In a parallel gripper, this crank moves one finger and takes its motion from an equal crank with 20 teeth of module 1.5 and 20°, whose axis is 30 mm away. It turns on a 4.95 mm brass journal, and a second such journal, 34 mm out, carries the finger; both leave 3.2 mm between their end faces. As it swings, the arm goes from 2.5° to 58.5° off the gripper's axis, and the mesh point moves from 92.5° to 148.5° clockwise of the arm. With the jaws shut, a neighbouring link's 10 mm eye lies beside the arm, its centre 10.5 mm from the arm's centre line. If one finger takes all the force, the torque is 0.4 N m. The force then acts up to 58 mm ahead of the finger's journal, at the jaw's tip, and the neighbouring link, which is parallel to the arm, helps to keep the finger straight. Needed: 1,000 a year, for dry rooms.

The 3.2 mm gap asks for 3 mm sheet, and 5052-H32 aluminium is strong enough. The blank is laser cut, both eyes are reamed to 5 mm with a lead-in on one face, and the teeth are then milled, since they need a truer flank than the laser leaves. Round roots give the end mill room.

Only a sector is toothed, from 72° to 216° clockwise of the arm. This covers the mesh with more than one tooth pitch to spare at each end. The teeth are thinned by 0.08 mm for backlash.

The arm is 7 mm wide, which leaves 2 mm beside the neighbour's eye. Across the arm, the finger's journal takes 0.4 / 0.034 = 12 N. Over the 21 mm outside the hub that bends the arm with about 10 MPa. Keeping the finger straight also presses along the arm, with up to 12 × 58 / 10.5 = 66 N when the jaws are shut. On 7 x 3 mm that adds 3 MPa, and 13 MPa is still little for this sheet.

The model, in build123d:

```python
"""Idle crank."""

from math import acos, cos, degrees, pi, radians, sin, tan
from build123d import *

PLATE = 3
LEAD_IN = 0.3  # chamfer on the eyes
LINK_L = 34
EYE_D = 10
EYE_BORE = 5
CRANK_ARM_W = 7
MODULE, CRANK_TEETH, PINION_TEETH, BACKLASH = 1.5, 20, 9, 0.08
SHIFT = {CRANK_TEETH: 0, PINION_TEETH: 0.3}
IDLE_GAPS = (-216, 9)


def polar(radius, angle):
    return radius * cos(radians(angle)), radius * sin(radians(angle))


def half_tooth(teeth, radius):
    """Half the angle of an involute tooth at that radius, in degrees."""
    pitch_radius, pressure = MODULE * teeth / 2, radians(20)
    there = acos(min(1, pitch_radius * cos(pressure) / radius))
    thickness = MODULE * (pi / 2 + 2 * SHIFT[teeth] * tan(pressure)) - BACKLASH
    return degrees(thickness / 2 / pitch_radius + tan(pressure) - pressure - tan(there) + there)


def gear_radii(teeth):
    """Root, base, pitch and tip radius."""
    pitch = MODULE * teeth / 2
    return pitch - (1.25 - SHIFT[teeth]) * MODULE, pitch * cos(radians(20)), pitch, pitch + (1 + SHIFT[teeth]) * MODULE


def flank(teeth, radius, side):
    """A point on the flank of the gap that lies on +x."""
    return polar(radius, side * (180 / teeth - half_tooth(teeth, radius)))


def crank_gap():
    """A gap between two teeth of a crank, with a full round root."""
    root, base, pitch, tip = gear_radii(CRANK_TEETH)
    with BuildSketch() as gap:
        with BuildLine():
            for side in (1, -1):
                ThreePointArc(*(flank(CRANK_TEETH, radius, side) for radius in (base, pitch, tip + 0.2)))
                Line(flank(CRANK_TEETH, tip + 0.2, side), (tip + MODULE, 0))
            ThreePointArc(flank(CRANK_TEETH, base, 1), (root, 0), flank(CRANK_TEETH, base, -1))  # room for the end mill
        make_face()
    return gap.sketch


def gap_angles(gaps):
    return [gaps[0] + 360 * k / CRANK_TEETH for k in range(gaps[1])]


def crank_blank(gaps):
    """Hub at the root circle, the sector that carries the teeth, and the arm."""
    root, _, _, tip = gear_radii(CRANK_TEETH)
    first, last = gap_angles(gaps)[0], gap_angles(gaps)[-1]
    with BuildSketch() as blank:
        with BuildLine():
            CenterArc((0, 0), tip, first, last - first)
            Polyline(polar(tip, first), (0, 0), polar(tip, last))
        make_face()
        Circle(root)
        Rectangle(LINK_L, CRANK_ARM_W, align=(Align.MIN, Align.CENTER))
        with Locations((LINK_L, 0)):
            Circle(EYE_D / 2)
        fillet([v for v in blank.vertices() if abs(abs(v.Y) - CRANK_ARM_W / 2) < 0.01 and v.X > 0], 1.5)
    return blank.sketch


gaps = IDLE_GAPS

with BuildPart() as crank:
    with BuildSketch():
        add(crank_blank(gaps))
        with Locations([Rot(0, 0, angle) for angle in gap_angles(gaps)]):
            add(crank_gap(), mode=Mode.SUBTRACT)
    extrude(amount=PLATE, dir=(0, 0, 1))
    with Locations((0, 0, PLATE), (LINK_L, 0, PLATE)):
        CounterSinkHole(EYE_BORE / 2, EYE_BORE / 2 + LEAD_IN, counter_sink_angle=90)

result = crank.part
```
